Every door leaf is locked by a flat lever that lies along its outside. Design the fixed half of the catch that keeps the lever there and takes a padlock or a seal.

Datum: on the leaf's skin, behind the lever's centre line; v is up. The lever is 10 mm thick and 30 mm high, with its back 24 mm off the skin. It swings straight out. A 4 mm latch hangs in front of it from an M8 shoulder screw at v 52. The latch's back lies 35 mm off the skin, and its 10 mm eye hangs 76 mm below the pivot. The leaf offers two M6 threads, at v −46 and v 27.

Someone tugging the lever's end gives 550 N outward on the latch. Expect salt, ice and gloved hands. 1,200 a year.

The catch needs a foot, a rest, a pivot and an ear at three different heights. Folded and welded, that is four pieces; cast by lost wax in stainless 304 it is one, and 1,200 a year pays for the wax tool.

The foot is 6 mm thick, 42 × 135 mm. A small block behind the lever ends 0.1 mm short of it, so a push can't bend the lever inward. A 20 mm boss rises to 35 mm for the pivot, with 6 mm of wall round its M8 thread.

The padlock's ear meets the latch's eye at v −24. It hangs over from a post 8 mm thick and 24 mm wide, which leaves 23 mm of height under the 10 mm hole for the shackle; the wax tool needs a slide there. The ear stops 1 mm below the lever. Padlocked, it takes 550 × 52 / 76 = 376 N, and the post bends with about 16 MPa. Holes and thread are cut after casting.

The model, in CadQuery:

```python
"""Catch base."""

import cadquery as cq

FOOT_T = 6
ROD_W = 29
LEVER_T = 10
CATCH_PIVOT = 52
CATCH_SCREWS = (-46, 27)
CATCH_W = ROD_W + LEVER_T / 2 + 1
PADLOCK_EYE = 10
PADLOCK_V = -24
CATCH_POST = (-39, -31)

# The origin lies on the leaf behind the lever.
foot_plate = (
    cq.Workplane("XY")
    .center(0, 5.5)
    .rect(42, 135)
    .extrude(FOOT_T)
    .edges("|Z")
    .fillet(20)
)

stop = (
    cq.Workplane("XY", origin=(0, 0, FOOT_T))
    .rect(14, 24)
    .extrude(ROD_W - LEVER_T / 2 - 0.1 - FOOT_T)
    .edges("|Z")
    .fillet(4)
)

# the padlock's ear
(foot, head), under = CATCH_POST, CATCH_W - FOOT_T
ear = (
    cq.Workplane("YZ")
    .moveTo(foot, FOOT_T)
    .lineTo(head, FOOT_T)
    .lineTo(head, under - 2)
    .tangentArcPoint((head + 2, under), relative=False)
    .lineTo(-16, under)
    .lineTo(-16, CATCH_W)
    .lineTo(foot + 3, CATCH_W)
    .tangentArcPoint((foot, CATCH_W - 3), relative=False)
    .close()
    .extrude(12, both=True)
)

pivot = (
    cq.Workplane("XY", origin=(0, CATCH_PIVOT, FOOT_T))
    .circle(10)
    .extrude(CATCH_W - FOOT_T)
)

result = (
    foot_plate.union(stop)
    .union(ear)
    .union(pivot)
    .faces(">Z")
    .workplane(origin=(0, 0, 0))
    # M6 clearance
    .pushPoints([(0, v) for v in CATCH_SCREWS])
    .hole(6.6)
    .moveTo(0, PADLOCK_V)
    .hole(PADLOCK_EYE, FOOT_T + 1)
    # Blind M8 thread, drilled two pitches deeper.
    .moveTo(0, CATCH_PIVOT)
    .hole(8, 16.2)
    .moveTo(0, CATCH_PIVOT)
    .hole(6.8, 16.2 + 2 * 1.25)
)
```
